A water-ring vacuum pump of 14 kg, running at 2,850 rpm, stands on four soft rubber mounts. Two rails join it to them, one under each end of its foot. Please design the rail.

All sizes are from the pump's middle, along the rail. The foot is 90 mm wide and 8 mm thick, with 6.6 mm holes 22 mm to each side for M6 × 16 screws from above. The mounts stand 98 mm to each side. They are 25 mm across and, under the pump's weight, 40 mm high, with an M6 thread in the top, and give 15 N/mm each.

The pump's shaft lies 85 mm above the underside of its foot, so on soft rubber it tends to rock. Hang it as low as you can. Under it is the floor of a leak tray, level with the feet of the mounts; keep 5 mm free above that floor, screw tips included. Drips are possible. Yearly need: 80.

Soft mounts keep the shake out of the machine but let a tall pump rock. The rail therefore sets them 196 mm apart, where the pump's own holes are only 44 mm apart, and drops 30 mm between them. The shaft then lies 60 mm above the mounts' tops. On a flat strip of the same thickness it would be 90 mm.

The drop leaves 10 mm under the rail. The screws stick out 3 mm below it, so 7 mm remain for bouncing.

It is a strip of S235, 30 × 5 mm, laser-cut and bent four times, then powder-coated against drips. The sunk floor is 120 mm wide inside and leaves 15 mm on each side of the foot. It is tapped M6, since a nut couldn't be reached above the tray.

Each mount carries 14 × 9.81 / 4 = 34 N. At the tapped hole, 76 mm away, that is 2.6 N m on 24 × 5 mm of metal, or 26 MPa.

CAD program (build123d, mm):

```python
"""Pump rail.  Origin: under its middle."""

from build123d import *

def span(size, middle=0):
    return middle - size / 2, middle + size / 2


SHEET = 1.5
PUMP_Y, PUMP_CROSS_Y = 1520, 1400  # from the machine's front: the pump's middle, and that of the frame tube under the front mounts, which stand 22 behind it
CROSS_HOLE_Y = 22
PUMP_STANCE = PUMP_Y - PUMP_CROSS_Y - CROSS_HOLE_Y
PUMP_RAIL_W, PUMP_RAIL_T, PUMP_RAIL_DROP, PUMP_RAIL_FLOOR, PUMP_RAIL_END = 30, 5, 30, 130, 15
METRIC = {3: (0.5, 3.4, 5.5, 2.5), 4: (0.7, 4.5, 7, 3), 5: (0.8, 5.5, 8.5, 4), 6: (1, 6.6, 10, 5), 8: (1.25, 9, 13, 6),
          10: (1.5, 11, 16, 8), 12: (1.75, 13.5, 18, 10), 16: (2, 17.5, 24, 14)}
ADD, CUT, MIDDLE = Mode.ADD, Mode.SUBTRACT, [(0, 0)]
ACROSS = {"X": Plane.YZ, "Y": Plane.XZ, "Z": Plane.XY}
ALONG = {"X": Vector(1, 0, 0), "Y": Vector(0, 1, 0), "Z": Vector(0, 0, 1)}


def prism(sketch, a, b, axis="Z", mode=ADD):
    extrude(Pos(ALONG[axis] * min(a, b)) * (ACROSS[axis] * sketch), abs(b - a), dir=ALONG[axis], mode=mode)


def rod(d, a, b, at=MIDDLE, axis="Z", mode=ADD):
    with BuildSketch() as sketch:
        with Locations(*at):
            Circle(d / 2)
    prism(sketch.sketch, a, b, axis, mode)


def hole(d, a, b, at=MIDDLE, axis="Z"):
    rod(d, a, b, at, axis, CUT)


def clearance(m, a, b, at=MIDDLE, axis="Z"):
    hole(METRIC[m][1], a, b, at, axis)


def folded(points, t=SHEET, r=None):
    """The section of a folded sheet: the metal lies left of the path, and each bend has the inside radius r."""
    r, path = r or t, [Vector(*p) for p in points]
    ways = [(b - a).normalized() for a, b in zip(path, path[1:])]
    lefts = [Vector(-w.Y, w.X) for w in ways]
    other = [p + (a + b) * (t / (1 + a.dot(b))) for p, a, b in zip(path, [lefts[0], *lefts], [*lefts, lefts[-1]])]
    with BuildSketch() as section:
        Polygon(*path, *reversed(other), align=None)
        for k in range(1, len(path) - 1):
            outside, inside = (path[k], other[k]) if ways[k - 1].cross(ways[k]).Z > 0 else (other[k], path[k])
            fillet(section.vertices().sort_by_distance(inside)[0], r)
            fillet(section.vertices().sort_by_distance(outside)[0], r + t)
    return section.sketch


half = [(PUMP_RAIL_FLOOR / 2, 0), (PUMP_RAIL_FLOOR / 2, PUMP_RAIL_DROP), (PUMP_STANCE + PUMP_RAIL_END, PUMP_RAIL_DROP)]
with BuildPart() as part:
    prism(folded([(-y, z) for y, z in reversed(half)] + half, PUMP_RAIL_T), *span(PUMP_RAIL_W), "X")
    hole(6, 0, PUMP_RAIL_T, [(0, y) for y in span(2 * CROSS_HOLE_Y)])
    clearance(6, PUMP_RAIL_DROP, PUMP_RAIL_DROP + PUMP_RAIL_T, [(0, y) for y in span(2 * PUMP_STANCE)])

result = part.part
```
